Each shelf of a nitrogen dry cabinet is a perforated tray that sags under load unless something stiffens it from below.

- **Shelf:** 0.91 mm sheet of 304, 832 x 482 mm outside and 20 mm high, open side down. All four walls end in inward lips, 18 mm wide measured from the wall's outer face. Between sheet and lips there is 18.18 mm.
- **Place:** along the long centreline. The nearest vent holes, 10 mm in diameter, have their centres 40 mm to either side and stay open.
- **Fitting:** it goes in from below, after the tray has been folded.
- **Load:** the shelf carries 100 kg, evenly spread. The stiffener takes about half, 490 N.
- **Surroundings:** dry nitrogen beside bare chips, so no paint. All metal is earthed.
- **Quantity:** 1,500 a year.

The stiffener has to span the whole tray and still get past its lips. I fold a hat section from 0.91 mm 304 sheet, the shelf's own material, so the two spot weld together and need no coating.

It is 18.18 mm high and fills the space between sheet and lips. Each end therefore stands on an end lip, over 14 mm. The flanges reach 14 mm out from the walls to give the electrodes a flat seat. Over them the rib is 64 mm wide, which fits the 70 mm between the vent holes.

At 824 mm it is longer than the 796 mm between the end lips, so it goes in askew and is then turned straight. Corner to corner it measures 826.5 mm, and the tray's end walls stand 830 mm apart.

490 N over 824 mm gives 490 x 0.824 / 8 = 50 N·m. With the strip of shelf above it, the section has about 690 mm³, so it sees 73 MPa.

The model, in FreeCAD:

```python
"""Shelf rib."""

import FreeCAD as App
import Part
from FreeCAD import Vector

SHELF_T = 0.91
SHELF_W = 832
SHELF_H = 20
RIB_W, SPOT_LAP = 36, 14

length = SHELF_W - 8
depth = SHELF_H - 2 * SHELF_T
outside = RIB_W / 2
inside = outside - SHELF_T
flange = outside + SPOT_LAP


def edges_at(shape, places):
    """The lengthwise edges at these (y, z) places and their mirror images."""
    points = [Vector(0, side * y, z) for y, z in places for side in (-1, 1)]
    return [e for e in shape.Edges
            if any(e.CenterOfMass.distanceToPoint(p) < 1e-4 for p in points)]


# A channel on its back, with its lips turned outward
half = [
    (inside, SHELF_T),
    (inside, depth),
    (flange, depth),
    (flange, depth - SHELF_T),
    (outside, depth - SHELF_T),
    (outside, 0),
]
outline = half + [(-y, z) for y, z in reversed(half)]
points = [Vector(-length / 2, y, z) for y, z in outline]
section = Part.Face(Part.makePolygon(points + points[:1]))
rib = section.extrude(Vector(length, 0, 0))

# Bends: the inner radius is the sheet thickness
rib = rib.makeFillet(SHELF_T, edges_at(rib, [(inside, SHELF_T), (outside, depth - SHELF_T)]))
rib = rib.makeFillet(2 * SHELF_T, edges_at(rib, [(outside, 0), (inside, depth)]))

result = rib
Part.show(result)
```
